When a 5.2 t shredder is moved, slings and lashings are shackled to four points on its rear frame, two at each side. Each point stands on the upper face of a steel rim, 10 thick, that stands out 88 from the frame's wall. The eye's middle lies 70 from that wall, and a sheet cover closes the side 88 from it. Shackle pins are up to 25 mm and lie square to the wall. If two points take the whole machine, each carries 5,200 × 9.81/2 = 25.5 kN, upward or along the machine; slings hang from a beam, so that they don't pull sideways. At four a machine, we use 160 a year.

The pull stays in one plane, so a flat plate standing in that plane is enough. It is laser-cut from 12 mm S355 and needs no further machining before it is welded on.

The hole is 34, which a 25 mm shackle pin enters easily. The head round it has a radius of 34, so 17 of metal is left on each side. Across the hole, 25,500/(2 × 17 × 12) gives 63 MPa on average, well under the steel's 355.

From the head the sides run tangent to a foot 80 long. The outline has no inside corner where a crack could start, and the foot gives the weld more length than the head's 68.

A rim of 10 is too weak under the eye. It is S235, and the pull bends it with a lever of 70. Spread over 220 of the rim's root, 25,500 × 70/(220 × 10²/6) gives 487 MPa, twice its 235. The rim's designer is therefore asked to make it 20 thick, which brings this down to 122 MPa, and the screws that hold it to the legs 10 longer; no eye is welded to a thinner rim. At its front end a rim of 20 would run 7 into the head of the M20 screw that holds the wall to the knife beam, so the designers of wall and beam are asked to move this screw and its holes up 10 on each side.

Sideways the plate is weak. Its foot would yield at about 355 × 1,920/34 = 20 kN, less than the full load, so the slings do need their beam. With the hopper on, they can't hang straight even from a beam: its sides overhang the eyes and reach 115 past their middle. No eye behind the cover gets round this. Taking the hopper off first doesn't help either: by a rough count of its masses, the rest balances ahead of the front eyes and would tip forward. The need to lift the whole machine by these points is therefore missed, and the lead engineer must choose another way. We propose to lift it from under its base, which stands 130 off the floor, and to use these eyes only to lash it lengthwise. Until that is settled, no sling goes on them. The model below draws only the eye, which keeps its shape on the thicker rim.

CAD program (build123d, mm):

```python
"""Wall eye."""

import math
from build123d import *

WALL_EYE_R, WALL_EYE_T = 34, 12
CUT = Mode.SUBTRACT


def tangent(point, centre, radius, hand):
    """Where a line from the point touches the circle."""
    angle = math.atan2(point[1] - centre[1], point[0] - centre[0]) + hand * math.acos(radius / math.dist(point, centre))
    return centre[0] + radius * math.cos(angle), centre[1] + radius * math.sin(angle)


def lobe(points, centre, radius, holes=(), x=0):
    """A side outline that runs anticlockwise through the points and closes round a circle."""
    start, end = tangent(points[-1], centre, radius, 1), tangent(points[0], centre, radius, -1)
    with BuildSketch(Plane.YZ.offset(x)) as sketch:
        with BuildLine():
            Polyline(end, *points, start)
            TangentArc(start, end, tangent=Vector(start) - Vector(points[-1]))
        make_face()
        for d, centres in holes:
            with Locations(*centres):
                Circle(d / 2, mode=CUT)
    return sketch.sketch


foot, centre = WALL_EYE_R + 6, (0, WALL_EYE_R)
with BuildPart() as part:
    extrude(lobe([(-foot, 0), (foot, 0)], centre, WALL_EYE_R, [(WALL_EYE_R, [centre])]), WALL_EYE_T / 2, both=True)

result = part.part
```
